Each of a drone's four rotor arms is a 50 mm carbon tube that swings by up to 113 degrees on an upright pivot. Please design the fitting that joins tube to pivot. Two arms fold clockwise and two anticlockwise, and we want one fitting for all: 4,000 a year.

Datum is the point where the pivot crosses the tube's axis. The pivot is 11.98 mm thick and stands between two cheeks 75 mm apart. Thrust washers, 24 mm across and 2 mm thick, go between fitting and cheeks. A locking ring of 60 mm bore closes round the fitting from 40 to 64 mm out. A switch beside the open arm, on the side away from its fold, 21 mm out and 14 mm off the tube's axis, must sense a 6 x 4 mm magnet. It lies above the axis on the arms that fold anticlockwise, seen from above, and below it on the other two.

Lift is 495 N at 818 mm. Leads leave through the tube's open end. Dust and chemicals are constant.

The fitting needs a tall, flat-sided head for the cheeks and a round seat for the ring, both about one bore. A hollow 61 x 72 mm extrusion in 6061-T6 gives the head and most of the bore. It is sawn to 93 mm. The bore, 50.2 mm for the bond, and the 59.96 mm seat are turned in one chucking, so they run true to each other.

Under the ring 4.9 mm of wall is left. The full 405 N m on 10,800 mm³ makes 38 MPa there.

A shallow seat is milled for each thrust washer, which leaves 0.1 mm of play between the cheeks. The pivot's hole is reamed to 12.05 mm. The magnet's pocket is 17 mm out, still on the flat flank, because the round seat begins at 22. The rest is symmetrical, so the fitting is simply turned over for the other hand.

CAD program (CadQuery, mm):

```python
"""Arm root. Bonded on the tube: a head that turns between the cheeks, and a round seat for the lock. Turned over, it serves the other hand."""

import cadquery as cq

FORK = 75
ROOT_D, ROOT_H, ROOT_R, ROOT_TAIL, ROOT_HEAD, ROOT_L, ROOT_BORE = 60, 72, 18, -17, 22, 76, 50.2
PIVOT_D = 12
PIVOT_WASHER = (24, 2)
ROOT_SENSOR, ROOT_MAGNET = (21, 14), (17, 6, 4)  # the switch beside the open arm, and the magnet in this fitting that it senses: along, up; along, diameter, thickness

WASHER_SEAT = (PIVOT_WASHER[0] + 0.3, FORK / 2 - PIVOT_WASHER[1] - 0.05)  # milled for each thrust washer: diameter, height; 0.1 of play in the fork
seat_depth = ROOT_H / 2 - WASHER_SEAT[1]

# the head
head = (
    cq.Workplane("YZ", origin=(ROOT_TAIL, 0, 0))
    .rect(ROOT_D + 1, ROOT_H)
    .extrude(ROOT_HEAD - ROOT_TAIL)
    .edges("|X")
    .fillet(ROOT_R)
)

# the round seat for the lock
r = ROOT_D / 2 - 0.02
seat = (
    cq.Workplane("YZ", origin=(ROOT_HEAD, 0, 0))
    .circle(r)
    .extrude(ROOT_L - ROOT_HEAD)
    .faces(">X")
    .edges()
    .chamfer(1)
)

# the bore for the tube, chamfered at its mouth
root = (
    head.union(seat)
    .faces(">X")
    .workplane(origin=(0, 0, 0))
    .hole(ROOT_BORE)
    .faces(">X")
    .edges(cq.selectors.RadiusNthSelector(0))
    .chamfer(0.8)
)

# the pivot hole and the washer seats
root = (
    root.faces(">Z")
    .workplane(origin=(0, 0, 0))
    .cboreHole(PIVOT_D + 0.05, WASHER_SEAT[0], seat_depth)
    .faces("<Z")
    .workplane(origin=(0, 0, 0))
    .hole(WASHER_SEAT[0], seat_depth)
)

# the blind hole for the magnet, with its drill point
magnet_r, magnet_depth = (ROOT_MAGNET[1] + 0.1) / 2, ROOT_MAGNET[2] + 0.2
magnet_hole = (
    cq.Workplane("XY", origin=(ROOT_MAGNET[0], -(ROOT_D + 1) / 2, ROOT_SENSOR[1]))
    .polyline([(0, 0), (magnet_r, 0), (magnet_r, magnet_depth), (0, magnet_depth + magnet_r * 0.6)])
    .close()
    .revolve(360, (0, 0, 0), (0, 1, 0))
)

result = root.cut(magnet_hole)
```
